Most of the running gear of a warehouse vehicle, 600 kg when loaded, rocks on this pin. Measured from its middle, a fixed block with a reamed 20 mm bore holds it out to 45.8 mm each side; bronze bushes of 20 mm bore, pressed into the rocking part, run on it from 46 to 71 mm. The rocking part's outer faces lie at about 76 mm, and the pin mustn't stand out of them. An M8 set screw with a flat tip comes up through the block at the middle. The pin carries up to 5.1 kN, shared by the bushes, while it rocks ±2.2° in dusty air. It must come out again for service. We need 15,000 a year.

Small swings under load wear a pin in one place, so its surface matters more than its strength. I turn it from C45, harden it to 52 HRC and grind it to 19.96 mm, a sliding fit in block and bushes.

Strength is no problem: 2.55 kN on each bush, 12.7 mm outside the block, makes 32 N m, or about 42 MPa. The bush pressure is 2,550 / (20 × 25) = 5 MPa.

The length is 150 mm: it covers both bushes and ends about 1 mm inside the outer faces. A neck in the middle, 18 mm across and 9 mm wide, takes the set screw. It locates the pin endways, and any burr the screw raises stays below the ground diameter, so the pin still slides out. The block doesn't spare the neck from bending: the pin has 0.04 mm of play in the bore and needs only 0.02 mm to bow between the block's ends. The neck can therefore see the full 32 N m, about 57 MPa at 18 mm, which is still little for C45. Chamfers of 1 mm lead the ends through the bushes.

The model, in CadQuery:

```python
"""Pivot pin."""

import cadquery as cq

PIVOT_D = 20
CHEEK_Y = (48, 78)

PIN_R, PIN_HALF, PIN_NECK_R, PIN_NECK = PIVOT_D / 2 - 0.02, CHEEK_Y[1] - 3, 9, 9  # the set screw bears in the neck

neck = (
    cq.Workplane("XY", origin=(0, 0, -PIN_NECK / 2))
    .circle(PIN_R + 1)
    .circle(PIN_NECK_R)
    .extrude(PIN_NECK)
)

pin = (
    cq.Workplane("XY")
    .cylinder(2 * PIN_HALF, PIN_R)
    .edges("%CIRCLE")
    .chamfer(1)
    .cut(neck)
)

result = pin
```
